- The face of a toy grasshopper. It also clamps the front of the solar panel, and goes on after it, by hand, straight back.
- Datum: the trunk's flat neck face, on the mid-plane, level with the panel's underside.
- Socket: 2.0 mm bore, 7.2 mm below, 9 mm deep, narrowing to 1.85 mm, mouth flared.
- Two hooks point forward, 1.5 mm below, and narrow from 2.4 mm high at the neck to 1.9 mm at their tips, 5.0 mm ahead. Their catching faces are 4.4 mm ahead; the barbs reach 3.25 mm from the mid-plane and can spring in 0.3 mm.
- Panel: starts 0.6 mm behind the neck. Its epoxy slopes at 22° where it is 2.0 mm high, 2.05 mm behind the neck. Height varies by about 0.1 mm. A foam pad under it, squeezed by 0.5 mm, pushes it up.
- Leg wires pass 6.7 mm from the mid-plane, 5.9 mm below.
- Carries two stick-on eyes, 5.4 mm across, and feelers of 0.5 mm line.
- Shaken at 117 Hz; must not rattle.
- 960,000 a year.

Everything on the neck points forward, so the head is drawn in that one direction. It is moulded in ABS in a two-plate tool without slides.

The 1.9 mm peg slides freely into the socket. Four short ribs, 2.2 mm across, bite only over the last millimetre or so, and stop the rattle. A lane on each side guides a hook to a ledge 4.3 mm ahead, where the barb catches by 0.3 mm. The tool reaches each ledge through an opening in the cheek's flat, which the eye then covers.

A tab 3.8 mm wide reaches 2.4 mm back, 1.8 mm of it over the panel. Its underside is a 22° wedge, 0.15 mm off the epoxy, so pushing the head home also presses the panel down. Two pips, 0.05 mm tight, are crushed by a thick panel, and the foam pad holds a thin one up against them.

A hollow 5.2 mm deep thins the walls and takes the loop of line, which leaves through two 0.7 mm holes. The back is 10.5 mm wide, clear of the leg wires.

CAD program (CadQuery, mm):

```python
"""Head. x runs to the tail, and the origin lies under the middle of the panel, 16.6 mm behind the neck face."""

import math
import cadquery as cq

DRAFT, SHUT = 1, 3  # draft of the faces, and of those where the mould's steel shuts on steel
LEAN = math.tan(math.radians(1.5 * DRAFT))  # of the peg's sides, beyond its grip
RIB_W = 0.25  # of all crush ribs
PANEL_L = 32
PANEL_T = 2.5
PANEL_EDGE = 1.2
MENISCUS = 4  # the epoxy falls to the edge over this width
NECK_X = -16.6  # the face that the head sits against
TAB_W = 3.8
TAB_R = 0.4
WEDGE, TAB_GAP = 22, 0.15
PIP_Y, PIP_GRIP, PIP_RAMP = 1.5, 0.05, 0.4
WALL, FLOOR_R, LEAD_IN = 1.2, 0.4, 0.3
GRIP_L = 3.4
HOOK_Z = -1.5
HOOK_H = 2.4
HOOK_PLAY = 0.1
LEDGE_X, LEDGE_Y = -20.9, 2.95
HEAD = [  # x, half width, chin, crown, height of the widest line
    (NECK_X, 5.25, -9.1, 3.5, 0.5), (-18, 5.1, -8.75, 3.45, 0.5), (-19.5, 4.75, -8, 3.25, 0.4), (-21, 4.1, -6.9, 2.8, 0.2),
    (-22.2, 3.3, -5.7, 2.2, -0.1), (-23.1, 2.35, -4.3, 1.4, -0.5), (-23.65, 1.35, -2.9, 0.4, -0.8), (-23.9, 0.3, -1.4, -0.7, -1)]
HEAD_EDGE = 0.3
HEAD_TAB_L, HEAD_TAB_TOP = 2.4, 3.6
PEG_D, PEG_L, PEG_Z, PEG_TIP_L, PEG_TIP_D = 2, 8, -7.2, 1.5, 1.2
PEG_PLAY, PEG_ROOT = 0.1, 0.25  # the peg slides in, and is flared at its root
RIBS, RIB_END, RIB_RAMP, RIB_GRIP = 4, 1.8, 0.6, 0.2  # short crush ribs take up its play in the last millimetre
HOLLOW_W, HOLLOW_H, HOLLOW_Z, HOLLOW_R, HOLLOW_DEPTH, HOLLOW_TAPER = 5.6, 6.2, -2.1, 1.6, 5.2, 10  # cored from behind
EYE_D = 5.4
EYE_H = 2.6
EYE_X, EYE_Y, EYE_Z, EYE_TOE, EYE_DROOP = -20.4, 3.85, -1.4, 25, 7
FEELER_HOLE = 0.7
FEELER_Y = 1.05
FEELER_Z = -0.4
FEELER_ROOT = -24.5


def arch(x, half, mid, height, power):
    """Half of a section across x, from side to side. Power 2 is an ellipse, more is fuller."""
    points = []
    for k in range(13):
        c, s = math.cos(k * math.pi / 12), math.sin(k * math.pi / 12)
        r = (abs(c) ** power + abs(s) ** power) ** (-1 / power)
        points.append(cq.Vector(x, half * r * c, mid + height * r * s))
    ways = [cq.Vector(0, 0, way * height * math.pi / 12) for way in (1, -1)]
    return cq.Edge.makeSpline(points, tangents=ways, parameters=list(range(13)), scale=False)


def faired(rows, steps=3):
    """The rows, with more between them on a smooth curve, so that a loft doesn't bulge."""
    padded = [[2 * a - b for a, b in zip(*rows[:2])], *rows, [2 * b - a for a, b in zip(*rows[-2:])]]
    fine = [[b + t * (c - a + t * (2 * a - 5 * b + 4 * c - d + t * (3 * (b - c) + d - a))) / 2 for a, b, c, d in zip(*padded[k:k + 4])]
            for k in range(len(rows) - 1) for t in (i / steps for i in range(steps))]
    return [*fine, rows[-1]]


def lean(angle, run):
    return run * math.tan(math.radians(angle))


MENISCUS_R = (MENISCUS ** 2 + (PANEL_T - PANEL_EDGE) ** 2) / (2 * (PANEL_T - PANEL_EDGE))
TOUCH_X = PANEL_L / 2 - MENISCUS + MENISCUS_R * math.sin(math.radians(WEDGE))  # where the epoxy falls at the wedges' angle
TOUCH_Z = PANEL_T - MENISCUS_R * (1 - math.cos(math.radians(WEDGE)))


def under_tab(x):
    """The point at x on the underside of the tab."""
    return x, TOUCH_Z + TAB_GAP - lean(WEDGE, abs(x) - TOUCH_X)


def pips():
    """The two pips under the tab."""
    point, back = (-TOUCH_X, TOUCH_Z - PIP_GRIP), -(TOUCH_X + 2 * PIP_RAMP)
    x, z = under_tab(-(TOUCH_X - PIP_RAMP))
    pip = (
        cq.Workplane("XZ")
        .polyline([point, (back, point[1] - lean(DRAFT, 2 * PIP_RAMP)), (back, z + TAB_GAP), (x, z + TAB_GAP), (x, z)])
        .close()
        .extrude(RIB_W / 2, both=True)
    )
    return pip.translate((0, PIP_Y, 0)).union(pip.translate((0, -PIP_Y, 0)))


def eye_seat(side):
    toe, droop = math.radians(EYE_TOE), math.radians(EYE_DROOP)
    out = cq.Vector(-math.sin(toe) * math.cos(droop), side * math.cos(toe) * math.cos(droop), -math.sin(droop))
    return cq.Plane(origin=(EYE_X, side * EYE_Y, EYE_Z), xDir=cq.Vector(0, 0, 1).cross(out), normal=out)


def head_hollow():
    """Thins the head's walls, and takes the loop of the feelers; a lane on each side guides a hook."""
    wall_y = LEDGE_Y + lean(SHUT, NECK_X - LEDGE_X)
    room = (
        cq.Workplane("YZ", origin=(NECK_X, 0, HOLLOW_Z))
        .placeSketch(cq.Sketch().rect(HOLLOW_W, HOLLOW_H).vertices().fillet(HOLLOW_R))
        .extrude(-HOLLOW_DEPTH, taper=HOLLOW_TAPER)
        .faces("<X").edges().fillet(FLOOR_R)
    )
    for flare, depth, taper in ((0, HOLLOW_DEPTH + HOOK_PLAY, SHUT), (LEAD_IN, 2 * LEAD_IN, 35)):
        room = room.union(
            cq.Workplane("YZ", origin=(NECK_X, 0, HOOK_Z))
            .rect(2 * (wall_y + flare), HOOK_H + 2 * (HOOK_PLAY + flare))
            .extrude(-depth, taper=taper)
        )
    return room


def head_window():
    """Opens the lane on the +y side into the eye's flat, and leaves the ledge for the barb. The eye covers it."""
    return (
        cq.Workplane("XY", origin=(0, 0, HOOK_Z))
        .polyline([(LEDGE_X, LEDGE_Y), (LEDGE_X, LEDGE_Y + WALL), (LEDGE_X - EYE_D / 2, LEDGE_Y + WALL),
                   (LEDGE_X - EYE_D / 2, LEDGE_Y - lean(SHUT, EYE_D / 2))])
        .close()
        .extrude(HOOK_H / 2 + HOOK_PLAY - lean(SHUT, NECK_X - LEDGE_X), both=True)
    )


def make_head():
    tab_x = NECK_X + HEAD_TAB_L
    # a broad, flat brow over a narrow chin; the brow rounds off toward the nose
    sections = [
        cq.Wire.assembleEdges([arch(x, half, mid, crown - mid, 2 + 0.13 * half), arch(x, half, mid, chin - mid, 2.05)])
        for x, half, chin, crown, mid in faired(HEAD)
    ]
    head = cq.Workplane(obj=cq.Solid.makeLoft(sections)).faces(">X").edges().fillet(HEAD_EDGE)

    for side in (1, -1):  # flats for the eyes
        head = head.cut(cq.Workplane(eye_seat(side)).circle(EYE_D).extrude(EYE_H))

    tab = (  # the tab that clamps the panel
        cq.Workplane("YZ", origin=(NECK_X - HEAD_EDGE, 0, HEAD_TAB_TOP / 2))
        .placeSketch(cq.Sketch().rect(TAB_W, HEAD_TAB_TOP).vertices().fillet(TAB_R))
        .extrude(HEAD_TAB_L + HEAD_EDGE, taper=DRAFT)
    )
    under = (
        cq.Workplane("XZ")
        .polyline([(NECK_X, -1), (tab_x + 1, -1), under_tab(tab_x + 1), under_tab(NECK_X)])
        .close()
        .extrude(TAB_W, both=True)
    )
    head = head.union(tab).cut(under).faces(">X").edges().fillet(TAB_R / 2)
    head = head.union(pips())

    window = head_window()
    head = head.cut(head_hollow()).cut(window).cut(window.mirror("XZ"))

    r, pilot = (PEG_D - PEG_PLAY) / 2, PEG_L - PEG_TIP_L
    peg = (  # the peg
        cq.Workplane("XZ", origin=(NECK_X, 0, PEG_Z))
        .polyline([(0, 0), (PEG_L, 0), (PEG_L, PEG_TIP_D / 2), (pilot, r - LEAN * (pilot - GRIP_L)), (GRIP_L, r),
                   (1.5 * PEG_ROOT, r), (0, r + PEG_ROOT)])
        .close()
        .revolve(360, (0, 0), (1, 0))
    )
    head = head.union(peg)

    crest = (PEG_D + RIB_GRIP) / 2
    rib = (
        cq.Workplane("XZ", origin=(NECK_X, 0, PEG_Z))
        .polyline([(0, r / 2), (RIB_END, r / 2), (RIB_END, r - PEG_PLAY / 2), (RIB_END - RIB_RAMP, crest), (0, crest)])
        .close()
        .extrude(RIB_W / 2, both=True)
    )
    for k in range(RIBS):
        head = head.union(rib.rotate((NECK_X, 0, PEG_Z), (NECK_X + 1, 0, PEG_Z), (k + 0.5) * 360 / RIBS))

    feelers = (
        cq.Workplane("YZ", origin=(NECK_X, 0, 0))
        .pushPoints([(FEELER_Y, FEELER_Z), (-FEELER_Y, FEELER_Z)])
        .circle(FEELER_HOLE / 2)
        .extrude(FEELER_ROOT - NECK_X)
    )
    return head.cut(feelers)


result = make_head()
```
